The housing encloses a zoom camera under a delivery drone and is tilted by a motor on its left side. Its origin is on the tilt axis, midway across the housing; x is to the left, y aft, z up.

Inside is the camera block, 56 wide, 64 high and 110 long. It is fastened from behind by M3 threads at (±20, ±20) round the y axis, its rear face at y = 140, and a 54 mm lens reaches 115 further forward. In front goes a 3 mm metal plate, 128 x 124 mm, with its rear face at y = -30 and screw holes at (±56, ±54). The tilt motor's flange lies against x = 64, with four 3.4 mm holes on a 68 mm circle at 45 degrees; the camera's lead comes through its middle. The next frame limits the swing to a radius of 160 round the tilt axis.

Torque is 0.4 N m at most. Light rain and sun. 120 a year.

One closed box with bosses inside, 120 a year: that is work for printing rather than for a mould. PA12 is tough, and holds thread-forming screws.

The walls are 2 mm and the front is open, so the camera block slides in and is screwed from behind through four 3.4 mm holes. At each front corner a 13 mm square post, 14 mm deep, is joined to both walls and takes a 2.9 mm screw. Four round bosses, 9 mm deep, do the same for the tilt motor, since a 2 mm wall alone would give its screws too little thread. A 10 mm hole between them passes the lead.

The box is 128 mm wide and 124 high in front, like the plate, and steps down to 106 behind. Its rear corners are at hypot(142, 53) = 152 mm from the axis, inside the 160. The shallow panels on the right side and the knob at the back have no function.

CAD program (CadQuery, mm):

```python
"""Camera housing."""

import cadquery as cq

CLEAR = {3: 3.4, 4: 4.5, 5: 5.5, 6: 6.6, 8: 9}
CAMERA_W = 128
CAMERA_WALL = 2
GIMBAL_Y = 5
CAMERA_Y = (-25, 32, 147)
CAMERA_H = (124, 106)
CAMERA_SCREWS = [(x, z) for x in (-56, 56) for z in (-54, 54)]
CAMERA_PANELS, PANEL_DEEP = [((95, 137), (-22, 17)), ((66, 89), (-37, -32)), ((68, 78), (-48, -44))], 0.8  # the sunk cover and two flaps on its right side: y (like CAMERA_Y, from 5 ahead of the tilt axis) and z
CAMERA_KNOB = (-52, -11)
KNOB_D = 16
KNOB_L = 7
ZOOM_SCREWS = [(x, z) for x in (-20, 20) for z in (-20, 20)]
GIMBAL_PCD = (36, 68)

FRONT_Y, STEP_Y, BACK_Y = (y - GIMBAL_Y for y in CAMERA_Y)


def camera_box(inset):
    front = cq.Workplane("XZ", origin=(0, FRONT_Y, 0))
    width = CAMERA_W - 2 * inset
    tall = front.rect(width, CAMERA_H[0] - 2 * inset).extrude(-(STEP_Y - inset - FRONT_Y))
    long = front.rect(width, CAMERA_H[1] - 2 * inset).extrude(-(BACK_Y - inset - FRONT_Y))
    return tall.union(long)


front = cq.Workplane("XZ", origin=(0, FRONT_Y, 0))
back = cq.Workplane("XZ", origin=(0, BACK_Y, 0))
tilt_side = cq.Workplane("YZ", origin=(CAMERA_W / 2, 0, 0))
tilt_screws = tilt_side.polarArray(GIMBAL_PCD[1] / 2, 45, 360, 4)

housing = camera_box(0).edges("|Y").fillet(3).cut(camera_box(CAMERA_WALL))

for y, z in CAMERA_PANELS:
    panel = (
        cq.Workplane("YZ", origin=(-CAMERA_W / 2, 0, 0))
        .center(sum(y) / 2 - GIMBAL_Y, sum(z) / 2)
        .rect(y[1] - y[0], z[1] - z[0])
        .extrude(PANEL_DEEP)
        .edges("|X")
        .fillet(1.5)
    )
    housing = housing.cut(panel)

housing = (
    housing
    .union(back.pushPoints([CAMERA_KNOB]).circle(KNOB_D / 2).extrude(-KNOB_L))
    .union(front.pushPoints(CAMERA_SCREWS).rect(13, 13).extrude(-14))
    .union(tilt_screws.circle(4.5).extrude(-9))
    .cut(front.pushPoints(CAMERA_SCREWS).circle(2.3 / 2).extrude(-14))
    .cut(tilt_screws.circle(2.3 / 2).extrude(-9))
    .cut(tilt_side.circle(10 / 2).extrude(-9))
    .cut(back.pushPoints(ZOOM_SCREWS).circle(CLEAR[3] / 2).extrude(CAMERA_WALL))
)

result = housing
```
